Between a wall light's backplate and its tubular arm sits a spacer that holds the arm and leads the supply wires into it. Distances run outward from the plate's front face. The plate is 1.52 mm thick with a 10.5 mm hole; behind it go a 0.9 mm toothed washer and a 5 mm thick M10 x 1 nut, tightened to 5 N m, with hardware 13 mm behind the front face. The arm, an 11.1 mm upright tube, starts at 6.5 mm and has an 8.1 mm hole through both walls. Beyond it a horizontal tube has an 8.1 mm socket that ends at 22.5 mm. Two leads pass in a sleeve 5.2 mm across. The spacer takes 96 N of pull outdoors. Yearly need: 10,000.

The part is a hollow stepped pin, turned from 12.7 mm S235 bar and brazed to both tubes.

The stem is M10 x 1 and 10 mm long. Plate, washer and nut use 7.4 mm of it. The thread stops 1.5 mm short of the shoulder, so the plain neck lies in the plate's hole and no undercut weakens it. The 12.7 mm shoulder is 6.5 mm long and sets the arm's distance.

The spigot is 8 mm across, 0.1 mm under its holes for the braze. At 15 mm long it crosses the upright and enters the next tube by 3.9 mm, stopping 1 mm short of the socket's end.

A 6.4 mm bore clears the sleeve by 1.2 mm and is countersunk at both ends to spare it. The thread root keeps about 28 mm², so 96 N gives only 3.4 MPa; tightening loads the stem harder than service does.

The model, in FreeCAD:

```python
"""Upper standoff."""

import FreeCAD as App
import Part
from FreeCAD import Vector

EDGE = 0.3  # broken edges
LAMP_THREAD = 10
STEM_L = 10
STEM_CHAMFER = 0.7
WIRE_WAY, LEAD_IN = 6.4, 0.25  # the upper standoff's bore, countersunk at both ends
STANDOFF_D, STANDOFF_L = 12.7, 6.5
PIN_D = 8
UPPER_PIN = 15

r, stem, top = STANDOFF_D / 2, LAMP_THREAD / 2, STANDOFF_L + UPPER_PIN
bore = WIRE_WAY / 2
profile = [
    (bore, LEAD_IN - STEM_L),
    (bore + LEAD_IN, -STEM_L),
    (stem - STEM_CHAMFER, -STEM_L),
    (stem, STEM_CHAMFER - STEM_L),
    (stem, 0),
    (r, 0),
    (r, STANDOFF_L - EDGE),
    (r - EDGE, STANDOFF_L),
    (PIN_D / 2, STANDOFF_L),
    (PIN_D / 2, top - EDGE),
    (PIN_D / 2 - EDGE, top),
    (bore + LEAD_IN, top),
    (bore, top - LEAD_IN),
]

points = [Vector(x, 0, z) for x, z in profile]
face = Part.Face(Part.makePolygon(points + points[:1]))
result = face.revolve(Vector(0, 0, 0), Vector(0, 0, 1), 360)
Part.show(result)
```
